This part carries the screwed nosepiece of a pipette controller and leads its air to a hose; 10,000 are needed a year. Heights are from the outer face of the housing's lower wall, which is 2 mm thick, splits through the nose's axis and has an inner face rising 2° to either side of the split; its hole is 11.8 mm across, with a slot 3.3 mm wide reaching 10.1 mm rearward from the axis. The nosepiece has an M31 x 1.25 internal thread from -0.4 to -4.5 mm, and inside it lie a 29 mm filter with its top at -4.3 mm and a round rubber cap, 9.2 mm across there and 8.2 mm at its top, which stands at +5.5 mm and must be pressed down to +5. A hose of 2.5 mm bore leaves rearward at +7 mm, and housing ribs begin at +9.5 mm. Tightening brings 0.5 N m, a knock 130 N of downward pull.

The mount must go in as the housing closes, and then neither turn nor pull out. I mould it in acetal, which is tough and lets the thread run easily.

An 11.6 mm neck passes the wall. Above it a 14.6 mm flange, 1.8 mm thick, overlaps the hole by 1.4 mm; 130 N on that ring averages about 2.4 MPa. Its underside rises 2° to both sides, so it lies flat on the drafted wall. A fin 3.2 mm wide fills the slot. The 0.5 N m acts on it about 8 mm out, as 63 N.

Below the wall a 1.8 mm disc carries the thread on a skirt that ends at -4.2 mm, just clear of the filter. The pocket for the cap is 0.4 mm wider than the cap all the way up, so only its flat ceiling at +5 mm seals. A 2 mm hole leads from there to the barb, 3.0 mm across with a 3.3 mm crest.

The part in CadQuery (millimetres):

```python
"""Nose mount. Trapped between the halves by its flange, which lies on the drafted wall; the fin takes the nosepiece's torque"""

import cadquery as cq
from math import radians, tan

WALL = 2
DRAFT = 2
PLAY = 0.1
RIB_DRAFT = 0.6
THREAD_D = 31
THREAD_L = 4.2
THREAD_TOP = -0.4
NECK_D, FLANGE_D, FLANGE_T, FIN_L, FIN_T, ELBOW_Z, MOUNT_H = 11.6, 14.6, 1.8, 10, 3.2, 7, 9
ADAPTER_D, ADAPTER_FOOT_D, ADAPTER_TOP = 8.2, 9.2, 5
FILTER_T = 4.4
FILTER_Z = -8.7
FILTER_TOP = FILTER_Z + FILTER_T
BARB_D = 3
CREST_D = 3.3
BARB_L = 5
BARB_BORE = 1.4
ELBOW = cq.Location((0, 0, ELBOW_Z), (0, 1, 0), -90)
ELBOW_L = NECK_D / 2 + BARB_L


def turned(*points):
    """A solid of revolution about z, from (diameter, z)."""
    return (
        cq.Workplane("XZ")
        .polyline([(d / 2, z) for d, z in points])
        .close()
        .revolve(360, (0, 0, 0), (0, 1, 0))
    )


def post(d, z0, z1):
    """A boss or core pin of diameter d at z1, with draft toward z0."""
    return turned((0, z0), (d + 2 * abs(z1 - z0) * tan(radians(RIB_DRAFT)), z0), (d, z1), (0, z1))


def barb(end):
    """A hose barb along z, from 0 to end."""
    return turned((0, 0), (BARB_D, 0), (BARB_D, end - 2), (CREST_D, end - 1.8), (BARB_D, end - 0.5), (BARB_D - 0.4, end), (0, end))


def barb_bore(end):
    return post(BARB_BORE - 0.3, end, 0)


skirt, roof, mouth, rise = THREAD_D - 5.4, -2.2, 1 - THREAD_L, FLANGE_D * tan(radians(DRAFT))
flange = (
    cq.Workplane("YZ")
    .polyline([(0, WALL), (FLANGE_D, WALL + rise), (FLANGE_D, WALL + FLANGE_T - rise), (0, WALL + FLANGE_T),
               (-FLANGE_D, WALL + FLANGE_T - rise), (-FLANGE_D, WALL + rise)])
    .close()
    .extrude(FLANGE_D, both=True)
    .intersect(cq.Workplane("XY").circle(FLANGE_D / 2).extrude(MOUNT_H))
)
fin = (
    cq.Workplane("XY")
    .box(FIN_L - NECK_D / 2 + 0.5, FIN_T, WALL + FLANGE_T, centered=(False, True, False))
    .translate((-FIN_L, 0, -1))
)
mount = (
    turned((0, mouth), (NECK_D + 0.4, mouth), (NECK_D + 0.6, roof), (skirt - 0.2, roof), (skirt, -THREAD_L), (THREAD_D - 1.2, -THREAD_L), (THREAD_D, 0.4 - THREAD_L),
           (THREAD_D, THREAD_TOP), (NECK_D, THREAD_TOP + PLAY), (NECK_D, ADAPTER_TOP + 1), (5, ADAPTER_TOP + 1.6), (5, MOUNT_H - 0.2), (0, MOUNT_H))
    .union(flange)
    .cut(turned((0, FILTER_TOP), (ADAPTER_FOOT_D + 0.4, FILTER_TOP), (ADAPTER_D + 0.4, ADAPTER_TOP), (0, ADAPTER_TOP)))
    .union(fin)
    .union(cq.Workplane(obj=barb(ELBOW_L).val().moved(ELBOW)))
    .cut(post(2, ADAPTER_TOP - 1, ELBOW_Z + 0.8))
    .cut(cq.Workplane(obj=barb_bore(ELBOW_L).val().moved(ELBOW)))
)

result = mount
```
